A hand knob on a vacuum pump admits air to carry off vapour. This part holds the knob and meters the air. Datum: port face, outward positive.

- Port: M26 × 1.5, thread from -3 to -15 mm; O-ring 26 × 2.5 in a 32.4 × 1.9 recess.
- A sprung rubber pad, 18 mm across, shuts against the inner end at -14.
- Pass about 12 l/min of air into vacuum.
- Knob: bore 28.2 mm, ceiling at +21.1. Its air groove crosses radius 5; a 3 × 1.5 O-ring seals there.
- The knob's bayonet runs on a 3 × 32 mm cross pin at +11, projecting equally both sides.
- A 4 mm detent ball, centre at +20, sits on a spring 3.8 mm across and 10.5 long, at radius 9.5. Seen from outside, the ball lies 90° anticlockwise from one end of the pin, the air inlet 120° clockwise from the same end.
- Install through a 38 mm cowl opening, knob off.
- Yearly need: 4,000.

The part is a screwed plug with a round head, so I turn it from 6061-T6 bar, then mill and drill it. Black anodising protects it from damp air.

The head is 28 mm across and 21 mm high, a running fit in the knob. Its top 7 mm is a hexagon, 24 mm across flats, which a socket reaches through the cowl once the knob is off. The detent bore points at a corner of the hexagon: toward a flat, only 0.45 mm of wall would remain.

Air enters a 1.2 mm hole of 1.13 mm². At sonic speed that passes roughly 12 l/min. Below it the passage opens to 3 mm, so only a short length is fine drilling. The O-ring round the inlet sits 1.15 mm deep and is squeezed by the knob's ceiling.

The inner end has a recess 14 mm across and 1 deep. The rim left around it is the pad's seat, with 2 mm of overlap.

CAD program (build123d, mm):

```python
"""Ballast body."""

from math import cos, radians, sin
from build123d import *

PORT_D = 26
PORT_L = 14
PORT_BOSS = 18
HEAD_R = 14
HEAD_H = 21
HEAD_HEX = (24, 7)
JET_R = 5
BALL_R = 9.5
PIN_Z = 11
DETENT_L = 10.5
SEAT_D = 14
KNOB_GAP = 0.1
DIMPLE = 0.9
RELEASE = 130
PIN_AT = 180 + RELEASE / 2


def polar(r, angle, centre=(0, 0)):
    return centre[0] + r * cos(radians(angle)), centre[1] + r * sin(radians(angle))


PITCHES = {3: 0.5, 4: 0.7, 5: 0.8, 6: 1, 8: 1.25}


def turned(profile, axis=Axis.Z):
    """A solid of revolution: (r, z) points about Z, or (r, x) points about X."""
    with BuildPart() as part:
        with BuildSketch(Plane.XZ if axis == Axis.Z else Plane.YX):
            with BuildLine():
                Polyline(profile, close=True)
            make_face()
        revolve(axis=axis)
    return part.part


def tube(bore, outside, z0, z1):
    return turned([(bore / 2, z0), (outside / 2, z0), (outside / 2, z1), (bore / 2, z1)])


def hole(at, along, d, depth, tap=0, ream=False, sink=0):
    """A drilled hole; tap is the depth of its thread, sink the diameter of its countersink."""
    return {"at": tuple(at), "along": tuple(along), "d": d, "depth": depth, "tap": tap, "ream": ream, "sink": sink}


def drilled(holes):
    """What the drills, taps and reamers take out."""
    cuts = []
    for h in holes:
        r, core = h["d"] / 2, (h["d"] - PITCHES[h["d"]] if h["tap"] else h["d"]) / 2
        thread = [(r, h["tap"]), (core, h["tap"])] if h["tap"] else []
        mouth = [(h["sink"] / 2 + 0.5, -0.5), (r, h["sink"] / 2 - r)] if h["sink"] else [(r, -0.5)]
        cuts.append(Plane(h["at"], z_dir=h["along"]).location * turned([(0, -0.5), *mouth, *thread, (core, h["depth"]), (0, h["depth"] + 0.6 * core)]))
    return cuts


STUB = [(PORT_D / 2 - 1, -PORT_L), (PORT_D / 2, 1 - PORT_L), (PORT_D / 2, -5.5), (11.9, -5.5), (11.9, -2.5), (PORT_D / 2, -2.5), (PORT_D / 2, 0), (PORT_BOSS, 0)]
BALLAST_BODY = [(PORT_BOSS, 2), (HEAD_R, 2), (HEAD_R, HEAD_H - 0.5), (HEAD_R - 0.5, HEAD_H)]
JET_AT, BALL_AT = PIN_AT - 120, PIN_AT + 90  # toward a flat and a corner of the hexagon
JET, BALL = polar(JET_R, JET_AT), polar(BALL_R, BALL_AT)
BALL_Z = HEAD_H + KNOB_GAP + DIMPLE - 2
JET_SEAT, BALL_SEAT = (6.2, 1.15), (4.1, HEAD_H - BALL_Z + 1.5 + DETENT_L)  # across, deep
BALLAST_HOLES = [hole((*JET, -PORT_L), (0, 0, 1), 3, PORT_L + HEAD_H - 5), hole((*JET, HEAD_H), (0, 0, -1), 1.2, 6),  # the small one meters 12 l/min
                 hole((*polar(HEAD_R, PIN_AT), PIN_Z), (*polar(-1, PIN_AT), 0), 3, 2 * HEAD_R + 2, ream=True)]


def head_hexagon():
    return RegularPolygon(HEAD_HEX[0] / 2, 6, major_radius=False, rotation=BALL_AT, mode=Mode.PRIVATE)


with BuildPart() as body:
    add(turned([(0, 1 - PORT_L), (SEAT_D / 2, 1 - PORT_L), (SEAT_D / 2, -PORT_L), *STUB, *BALLAST_BODY, (0, HEAD_H)]))
    with BuildSketch(Plane.XY.offset(HEAD_H)):
        Circle(PORT_BOSS)
        add(head_hexagon(), mode=Mode.SUBTRACT)
    extrude(amount=-HEAD_HEX[1], mode=Mode.SUBTRACT)
    add([Pos(*at, HEAD_H) * tube(0, d, -depth, 0) for at, (d, depth) in ((JET, JET_SEAT), (BALL, BALL_SEAT))], mode=Mode.SUBTRACT)
    add(drilled(BALLAST_HOLES), mode=Mode.SUBTRACT)

result = body.part
```
